In a toy car's gearbox, this compound gear slows the drive by 4.33:1 and passes it on to the output wheel. Zero height is the face it rests on; sizes in mm.

- Turns on a fixed, greased steel pin: 4.9 up to height 10.1, then 4.7 from 10.6 upward. A stop lies at 27.8; leave 0.6 of float.
- Driven by an acetal pinion at 30 centres: 9 teeth, module 1.25, 25 degrees, shift +0.25, height -2.9 to 10.6, thickening downward by 1 degree.
- Drives an acetal wheel at 39 centres on the opposite side: 31 teeth, module 2, 25 degrees, shift -0.4, from height 11 up, thickening upward by 0.6 degrees.
- Below height 11, room for a 26 radius.
- Tooth loads at stall, for seconds: 116 N in, 355 N out. About 385 rpm, either way.
- 300,000 a year.

Both partners are acetal, so this gear is nylon: unlike plastics wear each other less. PA6 is moulded finished, bore included.

The wheel has 39 teeth and is 10 mm wide, with a 2.2 mm web at mid-width and six ribs below it. The pinion has 8 teeth of module 2, shifted outward by 0.4 modules, because without a shift of about 0.3 their roots would be undercut. It is 16.2 mm long where it meets its wheel. At 355 N I estimate 21 MPa in its teeth, still to be tested. Each set of teeth tapers against its partner.

A bore this long needs draft to leave its core pin. Only the top 6 mm is straight, at 4.9 mm, and it runs on the pin's upper part with 0.2 mm of play. Below that the bore widens to 5.1 mm at the pin's step, where the 4.9 mm part of the pin gives a second bearing.

The part in CadQuery (millimetres):

```python
"""Second gear. Heights here count from 10.4 below the face it rests on, so that face lies at SECOND_WHEEL_Z."""

import math
import cadquery as cq


class Teeth:
    def __init__(
        self,
        count,
        module,
        pressure_angle,
        shift,  # profile shift, in modules
        addendum,  # in modules
        dedendum,  # in modules; the tip clearance allows for moulded centres and for nylon's swell
        thinning,  # of each tooth at the pitch circle, for backlash
        draft=0,  # on moulded teeth over 8 mm long; each wheel tapers against its pinion, so that they bear over their whole width
    ):
        self.count, self.module, self.pressure_angle = count, module, pressure_angle
        self.shift, self.addendum, self.dedendum = shift, addendum, dedendum
        self.thinning, self.draft = thinning, draft

    @property
    def pitch_r(self):
        return self.module * self.count / 2

    @property
    def tip_r(self):
        return self.pitch_r + self.module * (self.shift + self.addendum)

    @property
    def root_r(self):
        return self.pitch_r + self.module * (self.shift - self.dedendum)


SECOND_WHEEL = Teeth(39, 1.25, 25, -0.25, 1, 1.2, 0.3, 1)
SECOND_PINION = Teeth(8, 2, 25, 0.4, 0.9, 1.2, 0, 0.6)
LEVEL_GAP = 1
FIRST_WHEEL_Z, FIRST_WHEEL_W = 3.4, 6
SECOND_WHEEL_Z, SECOND_WHEEL_W = FIRST_WHEEL_Z + FIRST_WHEEL_W + LEVEL_GAP, 10
OUTPUT_WHEEL_Z, OUTPUT_MESH_W = SECOND_WHEEL_Z + SECOND_WHEEL_W + LEVEL_GAP, 16.2
SECOND_TOP = OUTPUT_WHEEL_Z + OUTPUT_MESH_W  # end of the second gear's pinion
WEB = 2.2
HUB_D = 10
RIM = 2.2
GEAR_RIB = 1.2
SECOND_RIBS = 6
PIN_HIGH_D = 4.7
BORE_PLAY = 0.2
SECOND_LAND = 6
FINE_DRAFT = 0.6
LEAD_IN = 0.4
ROOT_R = 0.6


def lean(height, angle):
    """How far a drafted wall moves over that height."""
    return height * math.tan(math.radians(angle))


def polar(radius, angle):
    return radius * math.cos(angle), radius * math.sin(angle)


def gear_outline(teeth, z, grow=0.0):
    """Involute teeth with round roots at height z, one of them along +x; grow moves the outline outward for draft."""
    alpha = math.radians(teeth.pressure_angle)
    base_r, step = teeth.pitch_r * math.cos(alpha), 2 * math.pi / teeth.count
    thickness = teeth.module * (math.pi / 2 + 2 * teeth.shift * math.tan(alpha)) - teeth.thinning
    half = thickness / (2 * teeth.pitch_r) + math.tan(alpha) - alpha + grow / base_r
    root_r, tip_r, gap = teeth.root_r + grow, teeth.tip_r + grow, step / 2 - half
    # each flank begins where one round root touches it, or just over the base circle if the root lies deeper
    first = min((k / 1000 for k in range(60, 1000)), key=lambda t: abs(base_r * (t + math.tan(math.pi / 4 - (t + gap) / 2)) - root_r))
    last = math.sqrt((tip_r / base_r) ** 2 - 1)
    rolls = [first + (last - first) * math.sqrt(k / 4) for k in range(5)]
    flank = [(base_r * math.hypot(1, t), half - t + math.atan(t)) for t in rolls]
    outline = cq.Workplane("XY", origin=(0, 0, z))
    for at in (k * step for k in range(teeth.count)):
        rise, fall = [polar(r, at - a) for r, a in flank], [polar(r, at + a) for r, a in flank[::-1]]
        outline = (
            outline.spline(rise)
            .threePointArc(polar(tip_r, at), fall[0])
            .spline(fall)
            .threePointArc(polar(root_r, at + step / 2), polar(flank[0][0], at + step - flank[0][1]))
        )
    return outline.close().val()


def drafted_teeth(teeth, z0, z1, true_z, way):
    """Teeth from z0 to z1, true to size at true_z, that widen upward (1) or downward (-1)."""
    ends = [gear_outline(teeth, z, way * lean(z - true_z, teeth.draft)) for z in (z0, z1)]
    return cq.Workplane(obj=cq.Solid.makeLoft(ends, True))


def wheel_pockets(teeth, face_z, web_z, hub_d=0, ribs=0, rim=RIM):
    """The coring of one side of a wheel, from its face to its web, round a hub and between radial ribs."""
    pockets = cq.Sketch().circle(teeth.root_r - rim)
    if hub_d:
        pockets = pockets.circle(hub_d / 2, mode="s")
    if ribs:
        pockets = (
            pockets.parray(teeth.root_r / 2, 0, 360, ribs)
            .rect(teeth.root_r, GEAR_RIB, mode="s")
            .reset()
            .vertices()
            .fillet(2 * ROOT_R)
        )
    return (
        cq.Workplane("XY", origin=(0, 0, face_z))
        .placeSketch(pockets)
        .extrude(web_z - face_z, taper=FINE_DRAFT)
        .faces(">Z" if web_z > face_z else "<Z")
        .edges()
        .fillet(ROOT_R)
    )


def gear_bore(journal_d, z, top, land):
    """A compound gear's bore, from its lead-in at height z to the pinion's end. The second gear's also bears on its pin's step."""
    r, foot = (journal_d + BORE_PLAY) / 2, top - land
    widest = r + lean(foot - z - LEAD_IN, FINE_DRAFT)
    return (
        cq.Workplane("XZ")
        .polyline([(0, top), (r, top), (r, foot), (widest, z + LEAD_IN), (widest + LEAD_IN, z), (0, z)])
        .close()
        .revolve(360, (0, 0, 0), (0, 1, 0))
    )


top, middle = SECOND_WHEEL_Z + SECOND_WHEEL_W, SECOND_WHEEL_Z + SECOND_WHEEL_W / 2
result = (
    drafted_teeth(SECOND_WHEEL, SECOND_WHEEL_Z, top, middle, 1)
    .cut(wheel_pockets(SECOND_WHEEL, SECOND_WHEEL_Z, middle - WEB / 2, HUB_D, SECOND_RIBS))
    .cut(wheel_pockets(SECOND_WHEEL, top, middle + WEB / 2))
    .union(drafted_teeth(SECOND_PINION, middle, SECOND_TOP, OUTPUT_WHEEL_Z + OUTPUT_MESH_W / 2, -1))
    .cut(gear_bore(PIN_HIGH_D, SECOND_WHEEL_Z, SECOND_TOP, SECOND_LAND))
)
```
